Twenty times a year, a field carrier needs the cross member from which its soil tools hang. It must be 30 mm square outside to suit its clamps; measured from its middle, lift heads 70 mm wide hold it at 405 mm on both sides, and post clamps 40 mm wide grip it at 250 mm, all of which are slid along it when tools change. Digging pulls each post rearward with 370 N, 504 mm below the tube's axis, and everything is exposed to rain and soil.

Twist governs, not bending. Each post puts 370 x 0.504 = 187 N m into the 155 mm between the middle of its clamp and that of the nearest lift head. With 3 mm walls the shear is 187,000 / (2 x 27² x 3) = 43 MPa. Bending adds 370 x 0.155 = 57 N m, about 22 MPa. The twist is some 0.36 degrees, which moves the tine's tip about 3 mm.

A square section lets clamps take this torque by shape rather than by friction. The clamps slide and bite, which would wear through plating, so the tube is 304 stainless and needs no finish.

It is sawn 900 mm long, 10 mm past the outer face of each head. It has no holes, so posts and heads can stand anywhere along it.

The part in CadQuery (millimetres):

```python
"""Tool tube."""

import cadquery as cq

TUBE = 30
TUBE_R = 4
TUBE_WALL, THICK_WALL = 2, 3  # the section's default; this tube's wall
TOOL_TUBE_L = 900


def square_tube(length, width, height, wall=TUBE_WALL, radius=TUBE_R):
    outer = cq.Workplane("XY").box(length, width, height).edges("|X").fillet(radius)
    bore = (
        cq.Workplane("XY")
        .box(length, width - 2 * wall, height - 2 * wall)
        .edges("|X")
        .fillet(radius - wall)
    )
    return outer.cut(bore)


length = TOOL_TUBE_L

result = square_tube(length, TUBE, TUBE, THICK_WALL)
```
